A load port tells kinds of wafer pod apart by feeling from below whether certain holes in the base are open or closed, and this part closes one of them. The hole is 10 mm across at the underside, narrows to 9.7 at its open upper end, 13 up, and has a counterbore 13.4 across and 1.5 deep; the port's sensing pin presses upward on the closed hole, whose face must be flush. It is fitted once by hand, has to stay in through washing at 70 °C, and 40,000 are needed a year.

The sensing pin pushes up, so a 13 mm head, 1.5 thick, rests on the counterbore's shoulder and takes that push directly. The fixing only has to stop the plug from falling out.

Two legs do that. Each is 3 wide and 1.2 thick at the root, and carries a barb that snaps over the hole's upper end, with 0.1 of play and at least 0.4 of overlap. On the way in the barb's corners touch first, and a leg bends 0.67 over a length of 11.6: strain 1.5 × 1.2 × 0.67 / 11.6² = 0.9%, which polycarbonate bears easily.

I mould it in dissipative polycarbonate. Two notches in the head lie right below the barbs, so blades of the tool can pass through and form their undersides without a slide.

The model, in build123d:

```python
"""Info plug. Snaps into an info pad hole, flush with the underside"""

from build123d import *

DRAFT = 1
CUT = Mode.SUBTRACT
BASE_RIB_Z = 13
INFO_D = 10
INFO_HEAD = (13, 1.5)


def drafted(profile, z0, z1, mode=Mode.ADD, draft=DRAFT):
    """Extrudes a sketch from height z0 to z1, narrowing by the draft."""
    with BuildPart(mode=Mode.PRIVATE) as feature:
        extrude(profile.sketch, abs(z1 - z0), dir=(0, 0, 1), taper=draft)
    add(Pos(0, 0, z0) * (feature.part if z1 > z0 else feature.part.mirror(Plane.XY)), mode=mode)


def post(d, z0, z1, mode=Mode.ADD, draft=DRAFT):
    """A round boss or cored hole, d across at z0."""
    with BuildSketch() as profile:
        Circle(d / 2)
    drafted(profile, z0, z1, mode, draft)


def pad(length, width, z0, z1, mode=Mode.ADD, draft=DRAFT, r=0):
    """A rib, pad or pocket, length by width at z0."""
    with BuildSketch() as profile:
        RectangleRounded(length, width, r) if r else Rectangle(length, width)
    drafted(profile, z0, z1, mode, draft)


def prism(plane, corners, width, mode=Mode.ADD):
    """A polygon on a plane, extruded evenly to both sides."""
    with BuildPart(mode=Mode.PRIVATE) as feature:
        with BuildSketch(plane):
            Polygon(*corners, align=None)
        extrude(amount=width / 2, both=True)
    add(feature.part, mode=mode)


leg, catch, (head_d, head_t) = INFO_D / 2 - 0.5, BASE_RIB_Z + 0.1, INFO_HEAD
with BuildPart() as plug:
    post(head_d, 0, head_t)
    with PolarLocations(leg, 2):
        prism(Plane.XZ, [(0, head_t), (0.1, catch), (0.8, catch), (0.8, catch + 0.4), (0, catch + 2.4), (-1, catch + 2.4), (-1.2, head_t)], 3)
    with PolarLocations(leg + 1.5, 2):
        pad(3, 3.4, 0, head_t, CUT, 0)

result = plug.part
```
